Design the first gear of an actuator's train, fixed on a 4 mm motor shaft that points down and runs at 4,000 rpm with a torque of up to 42 N mm. It drives an acetal wheel with 67 teeth of module 0.5 and 20° pressure angle, on an axis 21 mm away. Taking the shaft's end as zero, the wheel occupies the heights 0 to 3 mm, and a cover begins at 6.3 mm. To free the train for hand operation the wheel drops 4.3 mm, out of mesh; later a light spring pushes it back up between the teeth, wherever they happen to stand. The gears are greased for life and we build 3,000 actuators a year.

The axes settle the tooth count: 2 × 21 / 0.5 = 84 teeth in all, less 67, leaves 17. Against acetal a plain steel pinion is hard enough, so I take free-cutting steel, turn and ream it on the bar, and hob the teeth in stacks.

The tooth force is small, 42 / 4.25 = 10 N. The fixing matters more. A bore of 3.98 mm presses on the shaft with 0.02 mm of interference, and a width of 5 mm gives it more length than the 3 mm mesh needs while staying 1.3 mm below the cover. Between bore and tooth root 1.6 mm of steel remain.

The returning wheel meets the pinion's lower end first. There the teeth are chamfered by 0.6 mm at 45°, which helps the wheel in and leaves less flat end to catch on; a tooth that still catches slips in when the motor turns. This costs some contact at the tips over the lowest 0.6 mm.

The model, in CadQuery:

```python
"""Motor pinion. Pressed on the motor's shaft; its teeth are chamfered where the release gear comes back into mesh."""

import math
import cadquery as cq


def tan(degrees):
    return math.tan(math.radians(degrees))


def polar(radius, degrees):
    return radius * math.cos(math.radians(degrees)), radius * math.sin(math.radians(degrees))


BACKLASH = 0.1
FIRST_MODULE = 0.5
MOTOR_PINION = 17
MOTOR_PINION_W = 5
TOOTH_LEAD_IN = 0.6
MOTOR_SHAFT_D = 4
MOTOR_PRESS = 0.02


def post(d, root, tip, draft=1):
    """A drafted pin about z, d across at its tip."""
    return (
        cq.Workplane("XZ")
        .polyline([(0, tip), (d / 2, tip), (d / 2 + abs(tip - root) * tan(draft), root), (0, root)])
        .close()
        .revolve(360, (0, 0), (0, 1))
    )


def teeth(count, module):
    """A 20 degree involute spur gear with a tooth on +x."""
    pitch = module * count / 2
    base, root, tip = pitch * math.cos(math.radians(20)), pitch - 1.25 * module, pitch + module
    middle = (base + tip) / 2

    def half(r):
        a = math.acos(min(base / r, 1))
        return math.degrees((math.pi * module - BACKLASH) / 4 / pitch + tan(20) - math.radians(20) - math.tan(a) + a)

    gear = cq.Workplane("XY").moveTo(*polar(root, half(root) - 360 / count))
    for at in (k * 360 / count for k in range(count)):
        gear = (
            gear.lineTo(*polar(root, at - half(root)))
            .lineTo(*polar(base, at - half(base)))
            .threePointArc(polar(middle, at - half(middle)), polar(tip, at - half(tip)))
            .lineTo(*polar(tip, at + half(tip)))
            .threePointArc(polar(middle, at + half(middle)), polar(base, at + half(base)))
            .lineTo(*polar(root, at + half(root)))
        )
    return gear.close()


MOTOR_PINION_R = FIRST_MODULE * (MOTOR_PINION / 2 + 1)

pinion = (
    teeth(MOTOR_PINION, FIRST_MODULE)
    .moveTo(0, 0)
    .circle((MOTOR_SHAFT_D - MOTOR_PRESS) / 2)
    .extrude(MOTOR_PINION_W)
    .intersect(post(2 * (MOTOR_PINION_R - TOOTH_LEAD_IN), MOTOR_PINION_W, 0, 45))
)

result = pinion
```
